- Flat end of an underwater electronics housing, through which every outside cable enters. Water pressure: 1.0 MPa.
- It needs 14 M10 fittings: six thrusters, two lamps, two battery leads, tether, depth sensor, vent and a spare.
- Each fitting has a 16 mm hexagon, 18.5 over its corners, on the outside, an O-ring 10 x 1.5 under it, and a nut of the same hexagon inside.
- Datum: the housing's axis and the face of its flange. The flange has a 94 mm bore, an O-ring of 102 mm inside diameter in its face, and eight M3 threads on a 117 mm circle. It is 124 mm across.
- A bracket lies on the outer face, outside 53 mm radius, and shares five of those screws.
- A spanner or socket has to reach the fittings, which are changed in service.
- Fresh and salt water. 50 a year.

Fourteen fittings have to fit inside a 94 mm bore, so their pattern comes first. Ten lie on a 37 mm radius, 36° apart. Their nuts' corners then reach 46.2 mm, just inside the flange's bore, and their hexagons stay well clear of the bracket. Four more lie at 15.5 mm. The closest two are 21.5 mm apart, which leaves 3 mm between corners: enough for a thin-walled socket, slotted for the cable. The ten outer nuts have only 0.8 mm to the flange's bore, too little for any socket, so the cap has to come off its flange before they are turned.

The cap is turned from 6061 bar and anodised, and the ports are milled. It is 8 mm thick, plus a 2 mm pilot that centres it in the flange. Each port is a 10.2 mm hole with a counterbore 13.8 across and 1.2 deep, which squeezes the 1.5 mm O-ring by 20%.

Under a counterbore 8.8 mm remains. A plain disc of that thickness sees 1.24 × 1.0 × 47² / 8.8² = 35 MPa. Three times that at the edge of a hole is 106 MPa, under half of what 6061-T6 yields at.

The part in CadQuery (millimetres):

```python
"""Rear cap."""

import math
import cadquery as cq

CLEAR = {2: 2.4, 2.5: 2.9, 3: 3.4, 4: 4.5, 5: 5.5, 8: 9, 10: 10.2, 16: 16.5}  # clearance holes
SPIGOT_PLAY = 0.15
FLANGE_D = 124
FLANGE_BORE = 94
FLANGE_PCD, FLANGE_SCREWS = 117, 8
CAP_T, CAP_PILOT = 8, 2
PORT_SEAT = (13.8, 1.2)
OUTER_PORT_R, INNER_PORT_R = 37, 15.5


def sin(degrees):
    return math.sin(math.radians(degrees))


def cos(degrees):
    return math.cos(math.radians(degrees))


def polar(radius, degrees):
    return (radius * cos(degrees), radius * sin(degrees))


SIDES = (-1, 1)  # the two halves of the port pattern
FLANGE_HOLES = [polar(FLANGE_PCD / 2, 360 / FLANGE_SCREWS * k) for k in range(FLANGE_SCREWS)]
PORTS = {
    **{f"{name} {side}": (side * OUTER_PORT_R * cos(a), OUTER_PORT_R * sin(a)) for side in SIDES for name, a in (("lamp", 54), ("stern", 18), ("lift", -18), ("bow", -54))},
    "vent": (0, OUTER_PORT_R), "minus": (0, -OUTER_PORT_R), "plus": (0, -INNER_PORT_R), "tether": (0, INNER_PORT_R), "depth": (INNER_PORT_R, 0), "spare": (-INNER_PORT_R, 0),
}


def cap_profile(d, t, bore, pilot):
    """The outside of an end cap, from its pilot in the flange to its outer face."""
    r = (bore - SPIGOT_PLAY) / 2
    return [(r - 0.5, -pilot), (r, 0.5 - pilot), (r, 0), (d / 2, 0), (d / 2, t - 0.5), (d / 2 - 0.5, t)]


cap = (
    cq.Workplane("XZ")
    .polyline([(0, -CAP_PILOT), *cap_profile(FLANGE_D, CAP_T, FLANGE_BORE, CAP_PILOT), (0, CAP_T)])
    .close()
    .revolve(360, (0, 0, 0), (0, 1, 0))
    .faces(">Z")
    .workplane(origin=(0, 0, CAP_T))
    .pushPoints(FLANGE_HOLES)
    .hole(CLEAR[3])
    .pushPoints(list(PORTS.values()))
    .cboreHole(CLEAR[10], PORT_SEAT[0], PORT_SEAT[1])
)

result = cap
```
